- Makes a toy robot step sideways: a crank moves its top, a fixed peg guides it, a boot hangs on its foot.
- Datum: crank centre; x outward, z up.
- Crank pin: 5 mm, on a 3 mm throw, 60 rpm. Fixed peg: 6 mm at (7.5, −32).
- At mid stroke the ankle pin, 3 mm, is at (19.8, −71.8). The boot's sole is 32 mm below it. The boot rolls 10° each way on this pin, until its deck stops against the shank's edges.
- Room front to back: 7.8 mm down to z −37.5, 11 mm below that, 10.6 mm in the slot of the boot's deck.
- A child pulls the sole sideways with 67 N, or down with 70 N.
- Greased; teal, since it shows below the hip.
- Yearly need: 400,000, two a toy.

The sideways pull governs. With the crank pin lowest, the peg is 29 mm below it and the sole 103 mm, so the peg pushes back with 67 × 103/29, or about 240 N. I want toughness and low wear, so I mould the leg in PA6, coloured through.

The top is 7.2 mm deep to fit its room; below the knee it grows to 10 mm, where space allows. There the shank is 9 mm wide and carries about 67 N × 59 mm, or 30 MPa. The strips beside the slot take bending and the push of the peg together. They are the weak place and need a pull test.

The peg's distance from the pin changes by about 6 mm a turn, so the slot is 13 mm long and 6.25 mm wide. Both pin holes have 0.25 mm of play.

Pockets from both faces leave a 3 mm web, which avoids thick sections. The mould parts in the middle plane.

CAD program (build123d, mm):

```python
"""Leg. Hangs on its crank pin, at the origin, and is drawn with its slot straight below; in the toy it leans 13 degrees outward at mid stroke. Its slot rides on the fixed peg, and below the knee it is deeper."""

import math
from build123d import *

def sin(degrees):
    return math.sin(math.radians(degrees))


def cos(degrees):
    return math.cos(math.radians(degrees))


def tan(degrees):
    return math.tan(math.radians(degrees))


DRAFT = 1
PIN_DRAFT = 0.6  # outline, ankle eye and slot; the pin bores are straight
PLAY = 0.25  # on the diameter of a moulded running fit
FRONT, REAR = -1, 1
MODULE = 0.5
CRANK_TEETH = 32
CRANK_Z = 106
CRANK_X = MODULE * CRANK_TEETH
THROW = 3
HIP_PIN_D = 5
PEG_X, PEG_Z, PEG_D = 23.5, 74, 6
LEG_HALF = 3.6
SHANK_HALF = 5
KNEE = -43
LEG_OUTLINE = [(-4.7, 4.7, 4.7), (4.7, 4.7, 4.7), (4.7, -10, 10), (6.8, -23, 10), (6.8, -44, 10), (3, -74), (-1, -77, 2), (-4.3, -71, 3), (-2.6, -47, 8), (-6.8, -39.5, 6), (-6.8, -23, 10), (-4.7, -10, 10)]
LEG_WEB = 3
LEG_POCKETS = [[(-2.7, -4.6, 1), (2.7, -4.6, 1), (2.7, -11, 8), (4, -23.6, 1), (-4, -23.6, 1), (-2.7, -11, 8)], [(-1.6, -41.5, 0.5), (3.2, -41.5, 0.5), (-0.3, -57, 0.3), (-1, -57, 0.3), (-0.2, -47, 3)], [(3.9, -47.5, 0.3), (1.5, -67.5, 0.8), (-1.7, -67.5, 0.8), (3.2, -47.5, 0.3)], [(-2, -69.8, 1), (0.6, -69.8, 1), (0, -72.8, 0.8), (-1.8, -72.8, 0.8)]]
ANKLE_AT = (2.9, -74.4)
ANKLE_EYE = 8
ANKLE_PIN_D = 3
AXES = {"X": lambda u, v, t: (t, u, v), "Y": lambda u, v, t: (u, t, v), "Z": lambda u, v, t: (u, v, t)}


def flipped(corners, side):
    return [(side * c[0], *c[1:]) for c in corners]


def oblong(u0, u1, v0, v1, r=0):
    return [(u0, v0, r), (u1, v0, r), (u1, v1, r), (u0, v1, r)]


def slot(u, v, wide, high):
    return oblong(u - wide / 2, u + wide / 2, v - high / 2, v + high / 2, min(wide, high) / 2)


def outline(corners, grow, place):
    """A closed wire through corners (u, v, radius), offset outward by grow."""
    points = [Vector(c[0], c[1]) for c in corners]
    turn = math.copysign(1, sum(p.cross(q).Z for p, q in zip(points, points[1:] + points[:1])))
    runs = []
    for i, p in enumerate(points):
        a, b = (p - points[i - 1]).normalized(), (points[(i + 1) % len(points)] - p).normalized()
        out_a, out_b, bend = Vector(a.Y, -a.X) * turn, Vector(b.Y, -b.X) * turn, a.cross(b).Z * turn
        tip = p + (out_a + out_b) * (grow / (1 + a.dot(b)))
        if len(corners[i]) > 2 and corners[i][2]:
            r = max(corners[i][2] + grow * math.copysign(1, bend), 0.1)
            leg = r * abs(bend) / (1 + a.dot(b))
            centre = tip - a * leg - out_a * math.copysign(r, bend)
            runs.append([tip - a * leg, centre + (tip - centre).normalized() * r, tip + b * leg])
        else:
            runs.append([tip])
    edges = []
    for run, following in zip(runs, runs[1:] + runs[:1]):
        if len(run) == 3:
            edges.append(Edge.make_three_point_arc(*(place(p.X, p.Y) for p in run)))
        if (following[0] - run[-1]).length > 1e-6:
            edges.append(Edge.make_line(place(run[-1].X, run[-1].Y), place(following[0].X, following[0].Y)))
    return Wire(edges)


def prism(corners, a, b, draft=PIN_DRAFT, grow=0, along="Y"):
    """An outline drawn at a and extruded to b, narrowing by its draft."""
    start = outline(corners, grow, lambda u, v: AXES[along](u, v, a))
    if not draft:
        return Solid.extrude(Face(start), AXES[along](0, 0, b - a))
    return Solid.make_loft([start, outline(corners, grow - abs(b - a) * tan(draft), lambda u, v: AXES[along](u, v, b))], ruled=True)


def peg(u, v, d, a, b, draft=PIN_DRAFT, along="Y"):
    """A round pin or hole of diameter d at a that narrows toward b by its draft."""
    plane = Plane(AXES[along](u, v, a), x_dir=AXES[along](cos(40), sin(40), 0), z_dir=AXES[along](0, 0, b - a))
    if not draft:
        return Solid.make_cylinder(d / 2, abs(b - a), plane)
    return Solid.make_cone(d / 2, d / 2 - abs(b - a) * tan(draft), abs(b - a), plane)


PEG_DISTANCE = math.hypot(PEG_X - CRANK_X, CRANK_Z - PEG_Z)

with BuildPart() as leg:
    add([half for way in (FRONT, REAR) for half in (prism(LEG_OUTLINE, 0, way * SHANK_HALF), peg(*ANKLE_AT, ANKLE_EYE, 0, way * SHANK_HALF))])
    add([prism(flipped([(LEG_HALF, 6), (LEG_HALF, KNEE), (LEG_HALF + 2, KNEE - 2.5), (LEG_HALF + 2, 6)], way), -10, 10, 0, along="X") for way in (FRONT, REAR)], mode=Mode.SUBTRACT)
    add([prism(slot(0, -PEG_DISTANCE, PEG_D + PLAY, PEG_D + 2 * THROW + 1), 0, way * SHANK_HALF, -PIN_DRAFT) for way in (FRONT, REAR)], mode=Mode.SUBTRACT)
    for u, v, d, half in ((0, 0, HIP_PIN_D, LEG_HALF), (*ANKLE_AT, ANKLE_PIN_D, SHANK_HALF)):
        add([peg(u, v, d + PLAY, -half - 1, half + 1, 0), *(peg(u, v, d + PLAY + 0.8, way * (half + 0.1), way * (half - 0.5), 45) for way in (FRONT, REAR))], mode=Mode.SUBTRACT)
    add([prism(pocket, way * LEG_WEB / 2, way * (SHANK_HALF + 1), -DRAFT) for pocket in LEG_POCKETS for way in (FRONT, REAR)], mode=Mode.SUBTRACT)

result = leg.part
```
